The whole submersible, 13 t, hangs from this one piece when the ship hoists it. Reckon 2 g: 255 kN, upward.

Datum: the top edge of the cross plate that carries it, at the boat's centreline.
- Cross plate: S355, 40 mm thick, standing athwart, 280 mm deep here. The piece joins it.
- Shackle: 35 t bow type, 57 mm pin running athwart, pin centre 150 mm up.
- The plastic deck has an opening 180 mm long fore and aft and 60 mm wide, through which the piece rises.

It lives in spray and salt water under paint, and is inspected before each season. A failure here loses the boat, so keep the load path simple to check. Two a year.

One flat plate is the easiest load path to inspect. It stands fore and aft, square to the cross plate, so the pin runs athwart.

I take 40 mm S355, flame-cut, 160 mm wide with an 80 mm radius round a 65 mm hole. Beside the hole the steel carries 255,000 / (2 x 47.5 x 40) = 67 MPa, and the 57 mm pin bears with 112 MPa. Yield is around 345 MPa.

A weld on the cross plate's top edge alone would be short and pulled straight off. Instead a slot, 42 mm wide and 200 mm deep, lets the eye straddle the plate. Its two legs give four upright seams of 200 mm, loaded in shear: 255,000 / 800 = 319 N per millimetre. With an 8 mm throat that is 40 MPa.

Those four seams alone leave the slot's 1 mm gaps open at the legs' feet and at the top, and salt water would rust the welds from behind, out of sight. So before painting, fillets also run across both feet and across the cross plate's top edge on each side of the eye, so that the weld closes all round. They measure 8 mm along each plate, since 40 mm steel chills a smaller weld so fast that it may crack, and at the top they clear the deck's opening by 2 mm. At 2000 m the sea presses each leg toward its closed gap with 20 MPa x 40 x 200 = 160 kN; over the leg's two upright seams that is 160,000 / (2 x 200 x 8) = 50 MPa, at a time when nothing hangs from the eye.

At 160 x 40 mm the eye passes the deck's opening with 10 mm all round.

The eye is thin for its shackle, which is about 83 mm wide between the ears: 43 mm of play would let the pull sit off centre. So two loose steel rings go on the pin, one on each side of the eye. Each is 20 mm thick, with a 60 mm bore and 100 mm outside, and together they leave 3 mm of play. Welded cheeks that thick would not pass the deck's opening.

The model, in FreeCAD, is the plate alone, without its welds and the loose rings:

```python
"""Lift eye. The single lift point. It stands fore and aft, and its slot straddles the cross plate, here called the yoke.

Drawn flat: x runs forward, y up from the soles of the boat's skids. The cross plate's top edge lies at y = DECK_Z = 2640.
"""

import FreeCAD as App
import Part
from FreeCAD import Vector

TUBE = 80
DECK_BEAM_H = 120
DECK_BEAM_Z = 2500
STUB_Z = DECK_BEAM_Z + DECK_BEAM_H / 2 + TUBE / 2
DECK_Z = STUB_Z + TUBE / 2
YOKE_T = 40
EYE_Z, EYE_R, EYE_HOLE, EYE_SLOT_H = 2790, 80, 65, 200  # for the 57 mm pin of a 35 t shackle, with a loose 20 mm ring on each side of the eye

foot = DECK_Z - EYE_SLOT_H
left, right = Vector(-EYE_R, EYE_Z, 0), Vector(EYE_R, EYE_Z, 0)
sides = Part.makePolygon([left, Vector(-EYE_R, foot, 0), Vector(EYE_R, foot, 0), right])
crown = Part.Arc(right, Vector(0, EYE_Z + EYE_R, 0), left).toShape()
plate = Part.Face(Part.Wire(sides.Edges + [crown])).extrude(Vector(0, 0, YOKE_T))

hole = Part.makeCylinder(EYE_HOLE / 2, YOKE_T, Vector(0, EYE_Z, 0))
slot_w = YOKE_T + 2  # welded all round, feet and top too, to keep the sea out of its gaps
slot = Part.makeBox(slot_w, EYE_SLOT_H, YOKE_T, Vector(-slot_w / 2, foot, 0))

result = plate.cut(hole).cut(slot)
Part.show(result)
```
